This is the base of a 28 g folding quadcopter; 100,000 are needed a year. Heights are from the ground, plan positions from the body's centre, nose to -y. Four arms turn on upright axes at (±16.5, ±16.5). Their hubs are 7.8 mm across with a 3.6 mm bore and start at 12.2; their beams are 5.2 wide, end in motor pods and fold 118° anticlockwise from the diagonal, 115° at front right. Each hub has a spring nose, 2.3 wide with 40° flanks, at 185° anticlockwise from the beam, which must hold the arm at both ends against 1.7 mN m. A top shell meets this part at 16.4 and is drawn down at the pivots by 1.4 x 10 screws from below. A circuit board, 28 square with its corners cut off at 17.9 from the centre and a notch for the camera, lies at 13.6, with screws at (6.3, -11.6) and (-6.3, 11.6). It carries a charging socket, 4.2 wide and 3.4 high, with its mouth in the +x wall at y = 5.4; a slide switch in the middle of the rear wall, its lever 1.3 wide with 1.5 of travel; and four lamps that shine down at (±12.6, ±3.6). The camera looks out of the nose with its axis at 16.4; its barrel is 5.4 across, with a bezel 7.1 across and 1.2 thick whose face is at y = -16.8. A 0.9 aerial lead leaves between the shells at the rear, at x = -8.4. A battery pack with a plug, 27 x 16 x 7 but 18.4 wide over the last 2 mm at its rear, goes in below, on a hooked cover at 3.1. Expect 1.2 m falls.

Everything here can face up or down, so I mould it in black ABS in a straight-pull mould without slides. Walls are 0.9 mm. A post, 3.4 at its root, rises from 12.2 to 17.4 at each pivot. It is hollow for the screw and tapers by 0.6° a side. The arm rests on a thrust face 7 mm across at its foot.

A guard wall runs part of the way round each hub with 0.2 mm of clearance. Its end is the open stop, and the end of the side wall is the folded stop. Two grooves in the guard, 0.35 deep, take the spring nose. Each lies 3.5° past its stop, so that its flank pushes the arm home.

Below the floor an 8 mm deep box takes the battery. The floor is open for a finger on the battery's plug, for its leads, and over the cover's hooks. Ledges carry the board, and sloping stops centre it.

CAD program (build123d, mm):

```python
"""Lower shell."""

import math
from build123d import *

ROTOR_PITCH = 54
PIVOT_PITCH = 33
PIVOT_R = PIVOT_PITCH / math.sqrt(2)
ARM = (ROTOR_PITCH - PIVOT_PITCH) / math.sqrt(2)
CORNERS = {"rear left": 45, "rear right": 135, "front right": 225, "front left": 315}
FOLD = {"rear left": 118, "rear right": 118, "front right": 115, "front left": 118}  # the front right pod stops clear of the lens
WALL = 0.9
DRAFT = 1
FINE_DRAFT = 0.6  # ribs, posts and bores
PLAY = 0.2
LEAD_IN = 0.3
BOX_Z = 3.1
TRAY_Z = 11.1
SEAM_Z = 16.4
FLOOR_Z = TRAY_Z + WALL
BODY = 15.3
SEAM_PLAN = (BODY, 7, 19.8, 3.1, 26.2, 3)
ROOM_PLAN = (BODY - WALL, 6.8, 19.3, 2.25, 21.6, 2.2)
COLLAR_D, COLLAR_Y = 9, 16.8
LENS_D = 5.4
BEZEL_D, BEZEL_T = 7.1, 1.2
LUG_R, LUG_Z = 5.1, 9.8
HUB_R = 3.9
TRACK_R, GUARD_FROM = HUB_R + PLAY, 163
POST_D = 3.4
POST_Z = 17.4
THRUST_D = 7
SCREW_D = 1.4
PILOT_D = 1.1
SCREW_HOLE = 1.6
SCREW_Z, HEAD_ROOM, BOSS_D = 11, 3.1, 2.9
WALL_END = 6  # the side wall ends this far along the folded arm
TONGUE_AT = 185
GROOVE_R = 4.45
FLANK = 40
NOSE_W = 2.3
GROOVE_PAST = 3.5  # each groove lies so many degrees past its stop, so that its flank takes up the play and presses the arm home
ARM_Z = 12.2
BEAM_W = 5.2
BOX_W = 21.6
NOTCH_Y = 12.6
NOTCH_W = 2.8
NOTCH_TOP = 7.6
RAIL_TOP = 5
HOOK_Y = 8.2
HOOK_W = 4.6
RELEASE_X = (7.9, 12)  # slot in the floor over each hook
CELL_RIB_X, CELL_RIB_Y = 8.35, 3  # ribs that keep the cell off the hooks
HATCH, HATCH_Y, CHANNEL_W, CHANNEL_Y = (12.4, 10.2), -5.1, 7.6, 13.4  # the floor is open for a finger on the cell's plug, and for its leads
BOARD = 28
BOARD_T = 0.8
BOARD_Z = 13.6
BOARD_TOP = BOARD_Z + BOARD_T
BOARD_SCREWS = [(6.3, -11.6), (-6.3, 11.6)]
RIB_AT, RIB_T, RIB_IN = 6.6, 0.9, 13.1
JACK = (4.2, 8, 3.4)
CHARGE_Y = 5.4  # a plug with a grip of 5.5 passes the folded pod
LEVER_W = 1.3
SWITCH_TRAVEL = 1.5
LED_X, LED_Y, LED_WINDOW = 12.6, 3.6, (3.2, 1.6)
COAX_D, COAX_X, COAX_PINCH = 0.9, -8.4, 0.08


def lean(height, angle=DRAFT):
    return height * math.tan(math.radians(angle))


def pivot(corner):
    """The frame of a pivot, with x along the open arm."""
    return Rot(0, 0, CORNERS[corner]) * Pos(PIVOT_R, 0, 0)


PIVOTS = [pivot(corner) for corner in CORNERS]
SIDES = [Rot(0, 0, 90 * k) for k in range(4)]
LEDGES = [side * Pos(way * RIB_AT, 0, 0) for side in SIDES for way in (1, -1)]
HOOKS = [side * Pos(0, way * HOOK_Y, 0) for side in SIDES[::2] for way in (1, -1)]


def turned(profile, start=0, end=360):
    """A profile of (radius, height), revolved about z between two angles."""
    with BuildPart() as part:
        with BuildSketch(Plane.XZ.rotated((0, 0, start))):
            with BuildLine():
                Polyline(*profile, close=True)
            make_face()
        revolve(axis=Axis.Z, revolution_arc=end - start)
    return part.part


def block(xs, ys, zs, taper=0, r=0):
    """A block between two values of x, y and z, which narrows by taper from the first z to the second."""
    with BuildPart() as part:
        with BuildSketch(Plane.XY.offset(zs[0])) as outline:
            with Locations((sum(xs) / 2, sum(ys) / 2)):
                Rectangle(abs(xs[1] - xs[0]), abs(ys[1] - ys[0]))
            if r:
                fillet(outline.vertices(), r)
        extrude(amount=zs[1] - zs[0], taper=taper)
    return part.part


def across(width, middle=0):
    return middle - width / 2, middle + width / 2


def plan(sizes, z, inset=0.0, tip_r=0.9):
    """The body's outline at height z: a square whose sides flare into four diagonal arms."""
    half, flare, neck, neck_w, tip, tip_w = sizes
    half, neck_w, tip, tip_w = half - inset, neck_w - inset, tip - inset, tip_w - inset
    with BuildSketch(Plane.XY.offset(z)) as outline:
        with BuildLine():
            for turn in range(0, 360, 90):
                side = lambda x, y: Vector(x, y).rotate(Axis.Z, turn)
                diagonal = lambda r, w: Vector(r, w).rotate(Axis.Z, turn - 45)
                Line(side(-flare, -half), side(flare, -half))
                TangentArc(side(flare, -half), diagonal(neck, -neck_w), tangent=side(1, 0))
                FilletPolyline(diagonal(neck, -neck_w), diagonal(tip, -tip_w), diagonal(tip, tip_w), diagonal(neck, neck_w), radius=tip_r)
                TangentArc(side(half, -flare), diagonal(neck, neck_w), tangent=side(0, -1))
        make_face()
    return outline.sketch


def through(*sections):
    with BuildPart() as part:
        loft(sections, ruled=True)
    return part.part


def along_lens(d, y0, y1):
    """A cylinder on the lens axis, from y0 to y1 ahead of the middle."""
    with BuildPart() as part:
        with BuildSketch(Plane.XZ.offset(y0)):
            with Locations((0, SEAM_Z)):
                Circle(d / 2)
        extrude(amount=y1 - y0)
    return part.part


def lens_seat():
    """The split collar enters the groove between the camera head's bezel and its holder; the play takes the glue."""
    return [along_lens(LENS_D + PLAY, BODY - 2, COLLAR_Y), along_lens(BEZEL_D + PLAY, COLLAR_Y - BEZEL_T - PLAY / 2, COLLAR_Y + 1)]


def fold_room(corner, zs):
    """The opening in the side wall that the arm swings into; its end is the folded stop."""
    with BuildPart() as room:
        with Locations(pivot(corner) * Rot(0, 0, FOLD[corner])):
            add(block((0, ARM), across(BEAM_W), zs))
            add(block((0, WALL_END), (0, BEAM_W), zs))
    return room.part


def post_r(z):
    """The pivot post narrows upward with its draft."""
    return POST_D / 2 - lean(z - ARM_Z, FINE_DRAFT)


def pilot(z0, z1):
    """The hole for a tapping screw that enters at z0, with its lead-in."""
    mouth = z0 + math.copysign(LEAD_IN, z1 - z0)
    return turned([(0, z0), (SCREW_D / 2, z0), (PILOT_D / 2, mouth), (PILOT_D / 2 - lean(abs(z1 - mouth), FINE_DRAFT), z1), (0, z1)])


def boss(z0, z1):
    """From its face at z0 to its root at z1."""
    return turned([(0, z0), (BOSS_D / 2, z0), (BOSS_D / 2 + lean(abs(z1 - z0), FINE_DRAFT), z1), (0, z1)])


def detent_wedge(tip):
    """The plan of the detent's nose and of its grooves."""
    land, root = 0.15, NOSE_W / 2
    depth = lean(root - land, FLANK)
    return (tip - depth, -root), (tip, -land), (tip, land), (tip - depth, root)


def charge_opening(z):
    return block((BODY - 2, BODY + 1), across(JACK[0] + 2 * PLAY, CHARGE_Y), (z, SEAM_Z + math.copysign(0.5, SEAM_Z - z)), -DRAFT)


def switch_opening():
    """In the rear wall."""
    return block(across(LEVER_W + SWITCH_TRAVEL + 1.6), (BODY - 2, BODY + 1), (BOARD_TOP - PLAY, SEAM_Z), -DRAFT)


def coax_opening():
    """The two shells pinch the aerial's jacket, which relieves its terminal."""
    with BuildPart() as opening:
        with Locations((COAX_X, BODY - 0.5, SEAM_Z)):
            Cylinder((COAX_D - COAX_PINCH) / 2, 3, rotation=(90, 0, 0))
    return opening.part


def box_outline(z, inset=0.0):
    """Half sizes of the battery box, which carries the tray's front and rear walls on downward."""
    return BOX_W / 2 - lean(TRAY_Z - z) - inset, BODY - lean(SEAM_Z - z) - inset


def tray_room():
    """The inside of the lower shell above its floor."""
    with BuildPart() as room:
        add(through(plan(ROOM_PLAN, FLOOR_Z, lean(SEAM_Z - FLOOR_Z)), plan(ROOM_PLAN, SEAM_Z)))
    return room.part


def floor_openings():
    """For the cell's plug and leads, the four lamps and the board's screws. Over each hook a slot bares the top of the box wall, on which
    the hook catches; it lets air in, and a small screwdriver that presses the hook back."""
    zs = (TRAY_Z, FLOOR_Z)
    with BuildPart() as openings:
        add(block(across(HATCH[0]), across(HATCH[1], HATCH_Y), zs, r=2.5))
        add(block(across(CHANNEL_W), (HATCH_Y, CHANNEL_Y), zs, r=0.5))
        with Locations(*HOOKS):
            add(block(RELEASE_X, across(HOOK_W + 2 * PLAY), zs))
        with BuildSketch(Plane.XY.offset(TRAY_Z)):
            with GridLocations(2 * LED_X, 2 * LED_Y, 2, 2):
                SlotOverall(*LED_WINDOW, rotation=90)
        extrude(amount=WALL)
        with Locations(*BOARD_SCREWS):
            add(pilot(BOARD_Z, TRAY_Z))
    return openings.part


def post_bore():
    """The pivot screw's way up the post."""
    return turned([(0, SCREW_Z), (SCREW_HOLE / 2, SCREW_Z), (SCREW_HOLE / 2 - lean(POST_Z - SCREW_Z, FINE_DRAFT), POST_Z), (0, POST_Z)])


with BuildPart() as lug:  # the lower ear, dished round its screw, with the thrust face and the post on which the arm turns
    add(turned([(0, SCREW_Z), (HEAD_ROOM / 2, SCREW_Z), (HEAD_ROOM / 2, LUG_Z), (HEAD_ROOM / 2 + WALL, LUG_Z),
                (HEAD_ROOM / 2 + WALL + 0.1, SCREW_Z), (LUG_R - 1.2, SCREW_Z),
                (LUG_R - 1.1, LUG_Z), (LUG_R - 0.35, LUG_Z), (LUG_R - 0.1, LUG_Z + 0.25), (LUG_R - lean(SEAM_Z - FLOOR_Z), FLOOR_Z),
                (THRUST_D / 2 + 0.2, FLOOR_Z), (THRUST_D / 2, ARM_Z), (POST_D / 2 + 0.15, ARM_Z), (post_r(ARM_Z), ARM_Z + 0.15),
                (post_r(POST_Z), POST_Z - LEAD_IN), (post_r(POST_Z) - 0.2, POST_Z), (0, POST_Z)]))
    add(post_bore(), mode=Mode.SUBTRACT)
with BuildPart() as guard:  # its end is the open stop
    add(turned([(TRACK_R, FLOOR_Z), (LUG_R - lean(SEAM_Z - FLOOR_Z), FLOOR_Z), (LUG_R, SEAM_Z), (TRACK_R + LEAD_IN, SEAM_Z),
                (TRACK_R + 0.05, SEAM_Z - LEAD_IN)], GUARD_FROM, 350))
    add(block((0, ARM), across(BEAM_W), (FLOOR_Z, SEAM_Z)), mode=Mode.SUBTRACT)
with BuildPart() as groove:
    with BuildSketch(Plane.XY.offset(FLOOR_Z)):
        Polygon(*detent_wedge(GROOVE_R), align=None)
    extrude(amount=SEAM_Z - FLOOR_Z, taper=-FINE_DRAFT)
with BuildPart() as cell_rib:
    with BuildSketch(Plane.XZ):
        wall = box_outline(BOX_Z, WALL - 0.1)[0]
        Polygon((wall, RAIL_TOP + PLAY), (wall, TRAY_Z), (CELL_RIB_X, TRAY_Z), (CELL_RIB_X + 0.05, RAIL_TOP + 2), align=None)
    extrude(amount=RIB_T, both=True)
    add(block((0, BOX_W), across(RIB_T + 0.1), (TRAY_Z, RAIL_TOP), FINE_DRAFT), mode=Mode.INTERSECT)
with BuildPart() as chin:
    add(along_lens(COLLAR_D, BODY - WALL, COLLAR_Y - PLAY))
    split(bisect_by=Plane.XY.offset(SEAM_Z), keep=Keep.BOTTOM)

with BuildPart() as shell:
    add(through(plan(SEAM_PLAN, TRAY_Z, lean(SEAM_Z - TRAY_Z)), plan(SEAM_PLAN, SEAM_Z)))
    x, y = box_outline(TRAY_Z)
    add(block((-x, x), (-y, y), (TRAY_Z, BOX_Z), DRAFT))
    x, y = box_outline(BOX_Z, WALL)
    add(block((-x, x), (-y, y), (BOX_Z, TRAY_Z), FINE_DRAFT), mode=Mode.SUBTRACT)
    with Locations(*(side * Pos(0, way * CELL_RIB_Y, 0) for side in SIDES[::2] for way in (1, -1))):
        add(cell_rib)
    add(chin)
    add(tray_room(), mode=Mode.SUBTRACT)
    add([fold_room(corner, (FLOOR_Z, SEAM_Z)) for corner in CORNERS], mode=Mode.SUBTRACT)
    with Locations(*PIVOTS):
        add(turned([(0, LUG_Z), (LUG_R - 0.5, LUG_Z), (LUG_R - 0.5, SEAM_Z), (0, SEAM_Z)]), mode=Mode.SUBTRACT)
        add(lug)
        add(guard)
    with Locations(*(pivot(corner) * Rot(0, 0, TONGUE_AT + turn) for corner in CORNERS for turn in (-GROOVE_PAST, FOLD[corner] + GROOVE_PAST))):
        add(groove, mode=Mode.SUBTRACT)
    with Locations(*LEDGES):  # ledges under the board, and sloping stops that centre it
        add(block(across(RIB_T + PLAY), (RIB_IN, BODY - 0.5), (FLOOR_Z, BOARD_Z)))
        add(block(across(RIB_T + PLAY), (BOARD / 2 + PLAY / 2, BODY - 0.4), (BOARD_Z, BOARD_TOP), 8))
    for screw_x, screw_y in BOARD_SCREWS:  # each boss is tied to the next ledge
        add(Pos(screw_x, screw_y) * boss(BOARD_Z, FLOOR_Z))
        add(block(across(RIB_T + PLAY, math.copysign(RIB_AT, screw_x)), (screw_y, math.copysign(BOARD / 2, screw_y)), (FLOOR_Z, BOARD_Z)))
    add([*lens_seat(), charge_opening(BOARD_TOP - PLAY), coax_opening(), switch_opening(), floor_openings()], mode=Mode.SUBTRACT)
    for way in (1, -1):
        add(block((way * (x - 0.5), way * (x + 2)), across(NOTCH_W, NOTCH_Y), (BOX_Z, NOTCH_TOP), DRAFT), mode=Mode.SUBTRACT)

result = shell.part
```
